In the head of a glue dispenser a slide travels 100 mm up and down inside a hood 91.6 mm wide and carries a 5 kg tool whose weight acts 109 mm ahead of the slide's rear face. Behind it, measured from the centre of four guide blocks (27 mm wide and 35 mm high, at ±27 mm in height and ±29 mm sideways, each with M3 threads 3.5 mm deep, 15 mm apart in height and 20 mm sideways), sit a belt clamp with M4 threads at 39 and 51 mm up, 1 mm left, and a sensor flag with M3 screws at 53.5 and 62.5 mm up, 30 mm right. In front, a spring anchor with an M4 stud stands 70 mm down and 36 mm right, and the tool's bracket, 24 mm high, has M4 threads at 129 and 141 mm down, 16 mm to each side; 300 slides are made a year.

Everything on this slide bolts to one of two parallel faces, so it is a flat plate: aluminium, 215 x 88 x 10 mm, milled and anodised. At 88 mm wide it clears the hood by 1.8 mm on each side. The tool's 49 N x 104 mm, taken from the plate's middle, bends it with 5.1 N m, only about 5 MPa across a row of guide screws.

The thickness also suits the screws. With their heads sunk 3 mm, M3 x 10 screws enter the guide blocks by 3 mm, and the blocks have 3.5 mm of thread. A 9 mm plate would let them bottom.

The plate runs down to 147 mm below the blocks' centre, so the tool's bracket hangs below them. Its four screws come from behind, with their heads sunk in the rear face. The flag and the spring anchor get tapped holes, and all other holes are counterbored, which leaves the front clear for the spring.

CAD program (FreeCAD, mm):

```python
"""Z slide, lying on its rear face: x is the brief's height, y points left as seen from the front, and z (UP here) points to the front.
The origin is on the rear face, at the centre of the four guide blocks."""

import FreeCAD as App
import Part
from FreeCAD import Vector

UP = Vector(0, 0, 1)
DOWN = Vector(0, 0, -1)
BOTH = (-1, 1)
CLEAR = {3: 3.4, 4: 4.5, 5: 5.5, 6: 6.6, 8: 9, 10: 11}
SUNK = {3: (6.5, 3), 4: (8, 4.4), 5: (9.5, 5.2), 6: (11, 6.2), 8: (14, 8.5)}  # counterbore, depth
CLAMP_SCREWS = [(s * 6, 1) for s in BOTH]
FLAG_SCREWS = [(x, 9) for x in (-4.5, 4.5)]
Z_GUIDE_HOLES = [(sx * 7.5, sy * 10) for sx in BOTH for sy in BOTH]
Z_RAIL_Y = 29
Z_GUIDES = [(sx * 27, sy * Z_RAIL_Y) for sy in BOTH for sx in BOTH]
Z_CLAMP_X = 45
Z_SENSOR_AT = (129, -21)
Z_FLAG_X = 58
SLIDE_X, SLIDE_W, SLIDE_T = (-147, 68), 88, 10
SPRING_Y = -36
SPRING_FOOT = -70
ADAPTER_H = 24
NECK_SCREWS = [(sx * 16, sz * 6) for sx in BOTH for sz in BOTH]


def level(points, z, dx=0, dy=0):
    """A flat pattern, shifted and put at a height."""
    return [(x + dx, y + dy, z) for x, y in points]


def spread(centres, pattern):
    return [(cx + x, cy + y) for cx, cy in centres for x, y in pattern]


def drilled(points, way, d, depth):
    return [Part.makeCylinder(d / 2, depth, Vector(*p), way * -1) for p in points]


def counterbored(points, way, size, depth):
    return drilled(points, way, CLEAR[size], depth) + drilled(points, way, *SUNK[size])


slide = Part.makeBox(SLIDE_X[1] - SLIDE_X[0], SLIDE_W, SLIDE_T, Vector(SLIDE_X[0], -SLIDE_W / 2, 0))
slide = slide.makeFillet(3, [e for e in slide.Edges if e.BoundBox.ZLength > SLIDE_T / 2])

holes = counterbored(level(spread(Z_GUIDES, Z_GUIDE_HOLES), SLIDE_T), UP, 3, SLIDE_T)
holes += counterbored(level(CLAMP_SCREWS, SLIDE_T, Z_CLAMP_X), UP, 4, SLIDE_T)
holes += drilled([(Z_FLAG_X - x, Z_SENSOR_AT[1] - y, SLIDE_T) for x, y in FLAG_SCREWS], UP, 3, SLIDE_T)
holes += drilled([(SPRING_FOOT, SPRING_Y, SLIDE_T)], UP, 4, SLIDE_T)
holes += counterbored([(SLIDE_X[0] + ADAPTER_H / 2 + z, x, 0) for x, z in NECK_SCREWS], DOWN, 4, SLIDE_T)

result = slide.cut(holes)
Part.show(result)
```
